Both releases of a circuit breaker, one for overload and one for short circuit, act on this catch. It turns on a 4.2 mm plastic journal. Positions are from the journal's axis with the breaker on: X forward, Y up, Z left of the contact arm's middle plane.
- It bars a lever's nose at (8.4, -4.8), Z 2.2 to 5, with 0.6 mm of overlap. The nose presses toward the axis with up to 36 N.
- A bimetal tip, 2.4 mm wide at Z 0, ends at X -14.2 with its top at Y 11.9. A rise of 1.7 mm must not free the lever; 2.4 mm must.
- A 1.5 mm rod at X -8.5, Z 0 rises 2.4 mm from Y -6.75. It must free the lever first, then knock up the copper arm, whose lower edge there is at Y -1.6.
- A spring of 2.2 mm bore re-engages it, pushing 7.5 mm from the axis. A 2.1 mm stop pin at (-3.7, -5.1), reaching up to Z 5, ends its return and so sets the overlap.
- Bimetal and arm are live. Humid rooms, -5 to 40 °C.
- 2 million a year.

Three things act on one latch, so the catch is a hub with four arms: tooth, pad, finger and spring tail. I mould it in PBT with 30% glass. It insulates, and it takes up little moisture, so the 0.6 mm overlap stays put.

The tooth's end lies square to its radius, 9.7 mm from the axis. The lever's load then passes through the journal and does not turn the catch, leaving mainly friction to overcome. Pressure on the tooth is 36 / (0.6 x 2.8) = 21 MPa.

Pad and finger are posts that reach sideways over the rod and the bimetal. The pad, 3 mm across, sits between rod and arm. The rod meets it after 0.4 mm, or 0.7 mm with play in the pivots, and frees the tooth about 0.5 mm later. The pad meets the arm only when the rod is about 2.2 mm up, so the lever goes first, and only the last 0.2 mm of the stroke knocks up the arm. Without play, the finger starts 0.1 mm above the bimetal. With play in the pivots I estimate that 2.1 mm of lift frees the lever, still to be tested. A 1.4 mm square tongue holds the spring.

The model, in FreeCAD:

```python
"""Trip catch. Its pad lies over the push rod and passes the blow straight on to the arm; its finger lies over the bimetal.

Drawn about the journal's axis with the breaker off: turn it by THROW, 21.7 degrees about Z, for its place with the breaker on.
"""

from math import acos, asin, atan2, degrees, radians, tan

import FreeCAD as App
import Part
from FreeCAD import Vector

DRAFT = 0.6
PLAY = 0.1
FIT = 0.05  # a side, at the pivots of the mechanism
HANDLE, SWING = Vector(59, -9.5, 0), 80
MAIN = Vector(45.5, 7, 0)
JOURNAL_D = 4.2
LEVER_Z = (2.2, 5)
CRANK = 5
LINK_L = 11.6
LEVER_PIVOT = Vector(13, -2, 0)
LINK_EYE = Vector(9.6, -4.5, 0)
LEVER_L = 8.9
BITE = 0.6
ARM_T = 1.6
ARM_L = 22
ARM_NOSE = 2.5
ARM_BELLY = 1.2
WIPE = 6
RELEASE = -5.5  # degrees of the catch until its pad meets the open arm
SEAT = Vector(0.5, 7.5, 0)
TAIL = Vector(-3, 9.8, 0)
PAD_R, PAD_D, FINGER_ON, FINGER_D, FINGER_ROOT = 9.5, 3, Vector(-16.8, 12.9, 0), 1.8, Vector(-5, 0, 0)
TIP = (4, 4, 0.8)
TIP_AT = Vector(23.5, 2.7, 0)


def turn(point, angle):
    return App.Rotation(Vector(0, 0, 1), angle).multVec(point)


def bearing(way):
    return degrees(atan2(way.y, way.x))


def knee(a, from_a, b, from_b):
    """The point at these distances from a and b, on the right of the line from a to b."""
    span = (b - a).Length
    return a + turn(Vector(from_a, 0, 0), bearing(b - a) - degrees(acos((from_a**2 + span**2 - from_b**2) / (2 * from_a * span))))


CRANK_OFF = knee(HANDLE, CRANK, MAIN + LINK_EYE, LINK_L)
CRANK_ON = HANDLE + turn(CRANK_OFF - HANDLE, SWING)
THROW = bearing(knee(CRANK_ON, LINK_L, MAIN, LINK_EYE.Length) - MAIN) - bearing(LINK_EYE)
ARM_OFF = 180 + degrees(asin((MAIN.y - TIP_AT.y - TIP[2] - ARM_NOSE) / ARM_L)) - THROW + WIPE
TOOTH = knee(Vector(), (LEVER_PIVOT.Length**2 - LEVER_L**2) ** 0.5, LEVER_PIVOT, LEVER_L)  # its load passes through the main pin
PAD = turn(Vector(PAD_R, 0, 0), ARM_OFF + degrees(asin((ARM_BELLY + PAD_D / 2) / PAD_R)) - RELEASE)
FINGER = turn(FINGER_ON, -THROW)


def disc(at, d, z0, z1):
    return Part.makeCylinder(d / 2, z1 - z0, Vector(at.x, at.y, z0))


def band(a, b, t, z0, z1):
    """A straight bar of thickness t from a to b, with square ends."""
    bar = Part.makeBox((b - a).Length, t, z1 - z0, Vector(0, -t / 2, z0))
    return bar.rotated(Vector(), Vector(0, 0, 1), bearing(b - a)).translated(a)


def drafted(at, d, z, length):
    """A round post down from z that narrows with the draft."""
    return Part.makeCone(d / 2, d / 2 - length * tan(radians(DRAFT)), length, Vector(at.x, at.y, z), Vector(0, 0, -1))


low, top = LEVER_Z
posts = (PAD, PAD_D), (FINGER, FINGER_D)

corners = [(0, -2.6), (TOOTH.Length, -1.6), (TOOTH.Length, BITE / 2), (0, BITE / 2)]
outline = Part.makePolygon([Vector(x, y, low) for x, y in corners + corners[:1]])
tooth = Part.Face(outline).extrude(Vector(0, 0, top - low)).rotated(Vector(), Vector(0, 0, 1), bearing(TOOTH))

finger = [band(FINGER_ROOT, FINGER, FINGER_D, low, top), disc(FINGER, FINGER_D + 0.3, low, top)]
tail = Part.makeBox(SEAT.x - TAIL.x - 0.5, SEAT.y + 1.6, top - low, Vector(TAIL.x + 0.5, 0, low))
# tongue in the catch spring
tongue = Part.makeBox(2.4, 1.4, 1.4, Vector(SEAT.x - 1.2, SEAT.y - 0.7, (low + top) / 2 - 0.7))

base = ARM_T / 2 + PLAY
hub = disc(Vector(), JOURNAL_D + 2.6, base, top)
pad = [band(Vector(), PAD, PAD_D, base, top), disc(PAD, PAD_D + 0.3, base, top)]

catch = hub.multiFuse([tooth, tail, tongue] + finger + pad + [drafted(at, d, low, low + 1.2) for at, d in posts])
catch = catch.cut(disc(Vector(), JOURNAL_D + 2 * FIT, base - 1, top + 1))

result = catch.removeSplitter()
Part.show(result)
```
